Each outer wing panel of a hand-launched drone is bonded from an upper and a lower shell round a carbon tube. Design the lower shell of the right-hand panel. Measure from the leading edge of its root.

- The panel is 874 mm long and rises 135 mm to the tip, whose leading edge lies 73 mm farther aft. Its flat-bottomed section goes from 253 mm chord and 28 thick to 182 and 20.
- The tube is 14 mm thick and 600 long, starting 7 mm from the root. Its axis lies 71 mm aft of the leading edge at the root and heads for a point 52 mm aft at the tip, 12 and 10 mm above the underside.
- A rib closes the root. Through it come a steel joiner 11.9 mm thick, glued 123 mm deep into the tube, a 4 mm pin, 153 mm aft at the tube's height, reaching 6 mm in, and a latch 10 mm wide, 94 mm aft, reaching 9 mm in along the underside.
- A landing bends the root by 57 N m, taken by the joiner and the tube.
- Sun and height change the pressure of any enclosed air; salt water must stay out. A 10 mm stick-on membrane is available.
- 400 a year, as light as possible.

Since the joiner and the tube take the root's bending, the shell mainly has to hold the section's shape. It is moulded in rigid foam with 4 mm skins over hollow cells: three lengths, each with one cell ahead of the tube's line and one behind, with 10 mm of solid foam between lengths.

The joint face runs through the tube's axis, so each shell gets half of its 14.1 mm bed, which runs on to the root and clears the joiner there. At 68% of the chord the joint steps up to the top surface. The whole trailing edge, 3 mm thick, thus belongs to this shell and has no glue line.

Closed cells would bulge in the sun. Half-round channels for a 4 mm passage join them along the joint face. The air leaves by a 3 mm hole in the roof of the latch's recess, where the membrane is sheltered. That recess is 10.6 mm wide, and a separate pocket clears the pin.

The model, in build123d:

```python
"""Starboard lower shell. x runs aft, y outboard and z up; the leading edge of its root lies at (297, 526.2, 322)."""

import math
from build123d import *

SADDLE_Z = 310
SPAR_X, SPAR_Z, JOINT_Y, RIB_T = 368, 322, 523, 3
CENTRE_END = (JOINT_Y - RIB_T, 297, SPAR_Z, 253, 28, 12)
OUTER_ROOT = (JOINT_Y + RIB_T + 0.2, *CENTRE_END[1:])
TIP = (1400, 370, 457, 182, 20, 10)
TIP_SPAR_X = 422
OUTER_SPAR_L = 600
OUTER_SPAR_D = 14
CREST, STEP, SHELL = 0.3, 0.68, 4  # crest and end of the upper shell, as parts of the chord
EDGE_T = 3  # blunt trailing edges
FOIL_AFT = [(0.4, 0.975), (0.5, 0.9), (0.6, 0.78), (STEP, 0.665), (0.8, 0.445), (0.9, 0.235), (1, 0)]  # Clark Y
OUTER_CELLS = [(560, 820), (830, 1090), (1100, 1370)]
BREATHER_D = 4
BREATHER_OFF = 23
BREATHER_TURN = 680
WING_PIN_X = 450
LATCH_X, LATCH_Y, LATCH_W, LATCH_ROOM = 391, (481, 535), 10, 8.5
LATCH_RECESS_END = LATCH_Y[1] + 2
VENT_HOLE = 3
CUT = Mode.SUBTRACT


def cut(*solids):
    add(list(solids), mode=CUT)


def about(middle, size):
    return middle - size / 2, middle + size / 2


def outline(points, r=0):
    face = Face(Wire.make_polygon(points))
    return face.fillet_2d(r, face.vertices()) if r else face


def block(x, y, z, r=0, taper=0):
    """A block between these limits, with its upright edges rounded; it narrows from its first z to its second by taper."""
    face = outline([(x[0], y[0], z[0]), (x[1], y[0], z[0]), (x[1], y[1], z[0]), (x[0], y[1], z[0])], r)
    if not taper:
        return Solid.extrude(face, (0, 0, z[1] - z[0]))
    lean = abs(z[1] - z[0]) * math.tan(math.radians(taper))
    x, y = sorted(x), sorted(y)
    end = outline([(x[0] + lean, y[0] + lean, z[1]), (x[1] - lean, y[0] + lean, z[1]), (x[1] - lean, y[1] - lean, z[1]), (x[0] + lean, y[1] - lean, z[1])], r)
    start = outline([(x[0], y[0], z[0]), (x[1], y[0], z[0]), (x[1], y[1], z[0]), (x[0], y[1], z[0])], r)
    return Solid.make_loft([start.outer_wire(), end.outer_wire()], ruled=True)


def rod(a, b, d, end_d=None):
    way = Vector(b) - Vector(a)
    plane = Plane(a, z_dir=way)
    return Solid.make_cone(d / 2, end_d / 2, way.length, plane) if end_d else Solid.make_cylinder(d / 2, way.length, plane)


def post(place, z, d, end_d=None):
    return rod((*place, z[0]), (*place, z[1]), d, end_d)


def between(a, b, y):
    return [u + (v - u) * (y - a[0]) / (b[0] - a[0]) for u, v in zip(a, b)]


def wing_points(station):
    """Upper line to the step, upper line behind it and the nose's underside, each from ahead."""
    y, x, z, chord, thick, nose = station
    turns = [k * math.pi / 12 for k in range(7)]
    front = lambda rise: [Vector(x + CREST * chord * (1 - math.cos(t)), y, z + rise * math.sin(t)) for t in turns]
    aft = [Vector(x + s * chord, y, z - nose + EDGE_T + (thick - EDGE_T) * h) for s, h in FOIL_AFT]
    k = [s for s, _ in FOIL_AFT].index(STEP)
    return front(thick - nose) + aft[:k + 1], aft[k:], front(-nose)


def fair(points):
    return Edge.make_spline(points, parameters=list(range(len(points))))


def wing_section(station, shell):
    upper, aft, under = wing_points(station)
    foot, edge = Vector(aft[0].X, aft[0].Y, upper[0].Z), aft[-1] - Vector(0, 0, EDGE_T)
    lower = [fair(aft), Edge.make_line(aft[-1], edge), Edge.make_line(edge, under[-1]), fair(under[::-1])]
    if shell == "upper":
        return Wire([fair(upper), Edge.make_line(upper[-1], foot), Edge.make_line(foot, upper[0])])
    if shell == "lower":
        return Wire([Edge.make_line(upper[0], foot), Edge.make_line(foot, aft[0]), *lower])
    return Wire([fair(upper), *lower])


def wing_cell(a, b, span, spar):
    """The hollows ahead of and behind the spar, between two ribs"""
    cells = []
    for shares in ((0.08, 0.14, 0.2, None), (None, 0.42, 0.5, 0.6)):
        wires = []
        for y in span:
            station = between(a, b, y)
            _, x, z, chord, thick, nose = station
            bed = (between(*spar, y)[1] + (12 if shares[-1] else -12) - x) / chord
            upper, _, under = wing_points(station)
            height = lambda line, s: next((between((p.X, p.Z), (q.X, q.Z), x + s * chord)[1] for p, q in zip(line, line[1:]) if q.X >= x + s * chord), line[-1].Z)
            ss = [s or bed for s in shares]
            wires.append(Wire.make_polygon([(x + s * chord, y, height(upper, s) - SHELL) for s in ss] + [(x + s * chord, y, height(under, s) + SHELL) for s in ss[::-1]]))
        cells.append(Solid.make_loft(wires, ruled=True))
    return cells


OUTER_BEND = Vector(SPAR_X, OUTER_ROOT[0], SPAR_Z)
OUTER_WAY = (Vector(TIP_SPAR_X, TIP[0], TIP[2]) - OUTER_BEND).normalized()
OUTER_SPAR_START = 7
OUTER_VENT = (LATCH_X, (OUTER_ROOT[0] + LATCH_RECESS_END) / 2, SADDLE_Z + LATCH_ROOM)


def sided(shape, side):
    return shape if side > 0 else shape.mirror(Plane.XZ)


def pin_pocket(y):
    return block(about(WING_PIN_X, 7), y, about(SPAR_Z, 8))


def latch_recess(y):
    return block(about(LATCH_X, LATCH_W + 0.6), y, (SADDLE_Z - 2, SADDLE_Z + LATCH_ROOM))


def outer_skin(shell, side):
    skin = Solid.make_loft([wing_section(s, shell) for s in (OUTER_ROOT, TIP)], ruled=True)
    return sided(skin.cut(latch_recess((JOINT_Y, LATCH_RECESS_END))) if shell == "lower" else skin, side)


def outer_breathers():
    """Channels through the ribs and round the spar's end; the cells breathe through a membrane in the roof of the latch's recess"""
    def beside(way, along):
        return OUTER_BEND + OUTER_WAY * along + Vector(way * BREATHER_OFF, 0, 0)

    runs = [(beside(1, 3), beside(1, BREATHER_TURN - BREATHER_D)), (beside(-1, OUTER_CELLS[0][1] - OUTER_ROOT[0] - BREATHER_D), beside(-1, BREATHER_TURN - BREATHER_D)),
            (beside(-1, BREATHER_TURN), beside(1, BREATHER_TURN))]
    return [*(rod(*run, BREATHER_D) for run in runs), post(OUTER_VENT[:2], (OUTER_VENT[2], SPAR_Z + BREATHER_D / 4), VENT_HOLE)]


def outer_rooms(side):
    spar = [(OUTER_ROOT[0], SPAR_X), (TIP[0], TIP_SPAR_X)]
    cells = [cell for span in OUTER_CELLS for cell in wing_cell(OUTER_ROOT, TIP, span, spar)]
    bed = rod(OUTER_BEND - OUTER_WAY * 4, OUTER_BEND + OUTER_WAY * (OUTER_SPAR_START + OUTER_SPAR_L + 0.5), OUTER_SPAR_D + 0.1)
    return [sided(room, side) for room in (*cells, bed, pin_pocket((JOINT_Y, JOINT_Y + 12)), *outer_breathers())]


shell = "lower"
side = 1

with BuildPart() as part:
    add(outer_skin(shell, side))
    cut(*outer_rooms(side))

result = part.part
```
